- Lines the metal finger ring of grooming shears, so that a finger in it doesn't touch the metal.
- Datum: the ring's centre and mid-plane.
- Ring: 20.8 mm bore, 25.8 mm outside, 4.5 mm high, edges rounded to 1.2 mm.
- Fingers up to 16 mm across must pass easily.
- The opposite ring, lined in the same way, closes to 29 mm between centres; the linings must not touch.
- A boss and a bumper, both under 4.5 mm high, stand on the ring's rim at mid-height and must stay free.
- It goes in by hand, without tools or glue, and must not creep out during a day's cutting.
- Wet hair, shampoo, disinfectant; orange is the house accent.
- 8,000 a year, two to a pair of shears.

With no glue allowed, the part has to grip by its own shape and stretch. Moulded orange silicone folds through the ring and springs out. It also stands the wet.

A groove 4.5 mm high takes the ring, with corners rounded to match its edges. The groove's floor is 21.2 mm across, 0.2 mm a side larger than the ring's bore, so the insert stays squeezed in place.

Flanges 3.15 mm thick cover both faces of the ring. At 26.4 mm outside they reach just past its rim, yet leave 2.6 mm between the two linings when the shears are shut.

The bore is moulded at 18 mm and leaves 1.6 mm of silicone over the metal. Squeezed in the ring, it closes by about 0.2 mm a side to 17.6 mm, still 0.8 mm a side more than the largest finger. Its mouths are rounded to 2.4 mm. In the mould, a split middle plate forms the groove.

The model, in CadQuery:

```python
"""Ring insert."""

import cadquery as cq

RING_D = 25.8
RING_WALL = 2.5
RING_H = 4.5
RING_R = RING_D / 2
EDGE_R = 1.2
INSERT_BORE, INSERT_D, INSERT_H, FLANGE_R, MOUTH_R = 18, 26.4, 10.8, 1.3, 2.4
INSERT_GRIP = 0.2  # the groove is so much larger than the ring, a side

# groove for the ring
groove = (
    cq.Workplane("XZ")
    .moveTo(RING_R + INSERT_GRIP, 0)
    .rect(2 * RING_WALL, RING_H)
    .revolve(360, (0, 0, 0), (0, 1, 0))
    .edges("%CIRCLE")
    .fillet(EDGE_R)
)

insert = (
    cq.Workplane("XZ")
    .moveTo((INSERT_BORE + INSERT_D) / 4, 0)
    .rect((INSERT_D - INSERT_BORE) / 2, INSERT_H)
    .revolve(360, (0, 0, 0), (0, 1, 0))
    .edges("%CIRCLE")
    .edges(cq.selectors.RadiusNthSelector(0))
    .fillet(MOUTH_R)
    .cut(groove)
    .edges("%CIRCLE")
    .edges(cq.selectors.RadiusNthSelector(-1))
    .fillet(FLANGE_R)
)

result = insert
```
